A carriage drives itself along a bridge with a pinion on a 4,021 mm rack. Design the shelf that carries this rack on the flat inner face of one bridge beam.

From that face outwards: the rack's back is at 40 mm, its tooth roots at 71 mm and its row of screws at 55 mm. The pinion's teeth reach in to 72 mm, and the pinion hangs 2 mm lower than the rack's underside. The rack is 40 mm high and comes with M8 screws 55 mm long. They sit 105.3, 255.3, 555.3, 855.3, 1,155.3, 1,455.3, 1,755.3 and 1,905.3 mm to each side of its middle.

The pinion pulls with up to 20 kN along the rack. Spray gets in. Six a year.

The shelf should support the rack right up to its teeth but must not touch the pinion, which dips below the rack. So it ends at 70 mm: 1 mm short of the tooth roots and 2 mm clear of the pinion.

S235 flat of 70 × 20 mm is sawn to the rack's length, drilled, tapped and painted. The screws reach 55 − 40 = 15 mm into its 20 mm, nearly two diameters of thread. Sixteen M8 threads lie 55 mm from the beam, which leaves 15 mm to the free edge.

The shelf is welded along the beam, above and below; the teeth also push the rack towards the beam, which would tip the shelf on a single weld. The pull enters where the pinion stands, so say that only the 300 mm between two screws carry it. That is 20,000 / 300 = 67 N/mm along the weld. The teeth pull about 76 mm from the beam, which adds up to 6 × 20,000 × 76 / 300² = 101 N/mm across it. Each of the two welds takes half of both, 33 and 51 N/mm. The push is 20,000 × tan 20° = 7,300 N, about 30 mm above the middle of the shelf. It presses each weld with 7,300 / (2 × 300) = 12 N/mm and, as the welds lie 20 mm apart, tips the shelf with 7,300 × 30 / (20 × 300) = 37 N/mm. The upper weld has the most: 51 + 12 + 37 = 100 N/mm across it and 33 along it. Together they make 105 N/mm, or 35 N/mm² in a 3 mm throat, so mild steel and a light weld are enough.

CAD program (CadQuery, mm):

```python
"""Bridge ledge. Origin in the middle of the bar: the beam's face is at y = -35, and the rack stands on z = 10."""

import math
import cadquery as cq

BRIDGE_LEDGE_BAR = dict(w=70, h=20)
MODULE = 4
RACK_TEETH = 160
TOOTH = math.pi * MODULE
RACK_LENGTH = RACK_TEETH * TOOTH
RACK_SCREWS, RACK_SCREW_BACK = (-900, -750, -450, -150, 150, 450, 750, 900), 21


def rack_screws(lengths):
    return [(k - (lengths - 1) / 2) * RACK_LENGTH + x for k in range(lengths) for x in RACK_SCREWS]


y = BRIDGE_LEDGE_BAR["w"] / 2 + 6 - RACK_SCREW_BACK

result = (
    cq.Workplane("XY")
    .box(2 * RACK_LENGTH, BRIDGE_LEDGE_BAR["w"], BRIDGE_LEDGE_BAR["h"])
    .pushPoints([(x, y) for x in rack_screws(2)])
    .circle(8 / 2)
    .cutThruAll()
)
```
